Six thin water jets rise from a post on a robot's roof. We need the piece above them that turns them into a sheet falling outward and down over the covers.

The post's top is the datum. The post is of C360 brass and 22 across, with a shoulder 13 below the top and an M10 stud above that shoulder. The jets leave its surface 22 below the top, evenly spaced and rising at 55 degrees, with 0.8 L/s in all at up to 45 m/s. A beacon stands close by; stay within 60 of the axis.

It lives in heat, salt water and weather, and a branch may catch it. Over a year we fit 20.

The jets gain 20 mm in height while they move 14 outward, so they meet a surface 2 mm below the post's top at a radius of 25. I make the underside flat there. The water spreads into a sheet and runs to the rim, which bends down by 21 degrees over the last 13 mm, with a radius of 20 so that the sheet stays attached.

The disc is 90 mm across, enough for the flat and the rim. It is 3 mm thick over the flat and thicker at the edge, which is rounded on top against snagging.

A hub reaches down to the post's shoulder, where it is 22 mm across like the post; it widens upward and gives 14 mm of M10 thread. A 4 mm radius joins hub and disc. The water comes up at 55 degrees and leaves downward at 21, so it lifts the piece with only 0.8 × 44.7 × (sin 55° + sin 21°) = 42 N, and thread and disc are set by knocks and not by water.

I chose C360 brass bar like the post's, turned and painted. In 6061-T6 the piece would weigh 86 g instead of about 270, but in salt water aluminium and brass lie about 0.4 V apart, so the aluminium would corrode at thread and shoulder, where paint doesn't keep them apart.

The part in build123d (millimetres):

```python
"""Deflector, of C360 brass like the post that it screws onto."""

import math
from build123d import *

MAST_D = 22
MAST_PIN = 13
DEFLECTOR_D = 90


def sin(degrees):
    return math.sin(math.radians(degrees))


def tan(degrees):
    return math.tan(math.radians(degrees))


def trace(corners, closed):
    """Edges through corners (x, y). A third number rounds that corner, or chamfers it if it is negative."""
    points = [Vector(c[0], c[1]) for c in corners]
    stops, edges = [], []
    for k, (corner, p) in enumerate(zip(corners, points)):
        if len(corner) == 2:
            stops.append((p, p, None))
            continue
        a, b, r = (points[k - 1] - p).normalized(), (points[(k + 1) % len(points)] - p).normalized(), corner[2]
        half = a.get_angle(b) / 2
        back = r / tan(half) if r > 0 else -r
        stops.append((p + a * back, p + b * back, p + (a + b).normalized() * (r / sin(half) - r) if r > 0 else None))
    for k, (start, end, middle) in enumerate(stops):
        if (end - start).length > 1e-6:
            edges.append(Edge.make_line(start, end) if middle is None else Edge.make_three_point_arc(start, middle, end))
        if (closed or k + 1 < len(stops)) and (stops[(k + 1) % len(stops)][0] - end).length > 1e-6:
            edges.append(Edge.make_line(end, stops[(k + 1) % len(stops)][0]))
    return Wire(edges)


def outline(*corners):
    face = Face(trace(corners, True))
    return face if face.normal_at().Z > 0 else -face


def section(*corners):
    """Half the section of a round piece, in (radius, z)."""
    return Plane.XZ * outline(*corners)


DISH = [(MAST_D / 2, -MAST_PIN), (MAST_D / 2 + 4, -2, 4), (DEFLECTOR_D / 2 - 13, -2, 20), (DEFLECTOR_D / 2, -7)]  # the deflector's underside
underside = DISH

with BuildPart() as deflector:
    revolve(section((5, -MAST_PIN), *underside, (DEFLECTOR_D / 2, 1, 3), (5, 1)), Axis.Z)

result = deflector.part
```
